- Closes the outer side of a hollow arm that holds a drone's camera. One arm is on the left and one on the right, and the same piece should serve both.
- Datum: the camera's tilt axis, on the plane of the arm's rim; x forward, z outward.
- The arm's outline runs from x = -19.2 to 7.5 and is 14 mm high, corners 3.5 mm. Its walls are 1 mm.
- In the right arm a bundle of wires 1.7 mm thick bends along the rim plane near the axis; in the left arm one 2.2 mm thick stays below the rim. Each leaves by a notch of its own size in the rear wall, where it must stay put.
- The drone's side wall begins at about z = 2.1. Its window, in which this piece is seen, is open at least from x = -15.5 to 8.5 and from 7 mm below the axis to 6 above. The arm floats on soft mounts and mustn't touch the window's edge.
- 600,000 a year.

This is a light, visible lid, so it is moulded in PC-ABS and bonded to the rim.

Its 1 mm plate follows the arm's outline and closes the open side of the cable notch, which traps the wires. A raised panel, 21.3 x 10.4 mm at its foot, rises to 2.4 mm above the rim. It reaches about 0.3 mm into the window and leaves a gap of over 1 mm round it for the arm to float. Its sides lean 15 degrees, which widens that gap outward.

The panel is hollow, with a 1 mm face. The hollow is 1.4 mm deep from the rim, so wires that bulge 0.85 mm past it aren't pinched.

Two short ribs enter the arm with 0.1 mm of play against its upper and lower walls and centre the cover's rear end in height. They don't keep it from sliding along the arm, and as they are only 3 mm long, its front end can still swing about 1.7 mm up or down, which would use up the gap in the window. So a nest must hold the cover's outline flush with the arm's while the glue sets. The shape is symmetrical about the x axis, so one mould serves left and right.

CAD program (CadQuery, mm):

```python
"""Arm cover. It lies on the arm's rim at z = 0, and its raised panel shows in the cheek window."""

import cadquery as cq

WALL = 1.0
PLAY = 0.1
BOTH = (1, -1)
ARM_X, ARM_HALF_H, ARM_R = (-19.2, 7.5), 7, 3.5
ARM_OUT = 17.8
COVER_Y = 20.2
COVER_PAD = (-14.5, 6.8, -5.2, 4.8)


def pad(x0, x1, y0, y1, z0, z1, r, draft):
    """A block or pocket that has its sizes at z0 and narrows toward z1."""
    outline = cq.Sketch().rect(x1 - x0, y1 - y0).vertices().fillet(r)
    return (
        cq.Workplane("XY", origin=((x0 + x1) / 2, (y0 + y1) / 2, z0))
        .placeSketch(outline)
        .extrude(z1 - z0, taper=draft)
    )


x0, x1, high, proud = *COVER_PAD[:2], COVER_PAD[3], COVER_Y - ARM_OUT
cover = (
    pad(*ARM_X, -ARM_HALF_H, ARM_HALF_H, 0, WALL, ARM_R, 2)
    .union(pad(x0, x1, -high - 0.4, high + 0.4, WALL, proud, 3, 15))
    .cut(pad(x0 + WALL, x1 - WALL, 0.6 - high, high - 0.6, 0, proud - WALL, 2, 10))
)

# ribs that centre its rear end between the arm's upper and lower walls
rib_y0, rib_y1 = ARM_HALF_H - 2, ARM_HALF_H - WALL - PLAY
ribs = (
    cq.Workplane("XY")
    .pushPoints([(-14, s * (rib_y0 + rib_y1) / 2) for s in BOTH])
    .rect(3, rib_y1 - rib_y0)
    .extrude(1.2, taper=2)
    .mirror("XY")
)

result = cover.union(ribs)
```
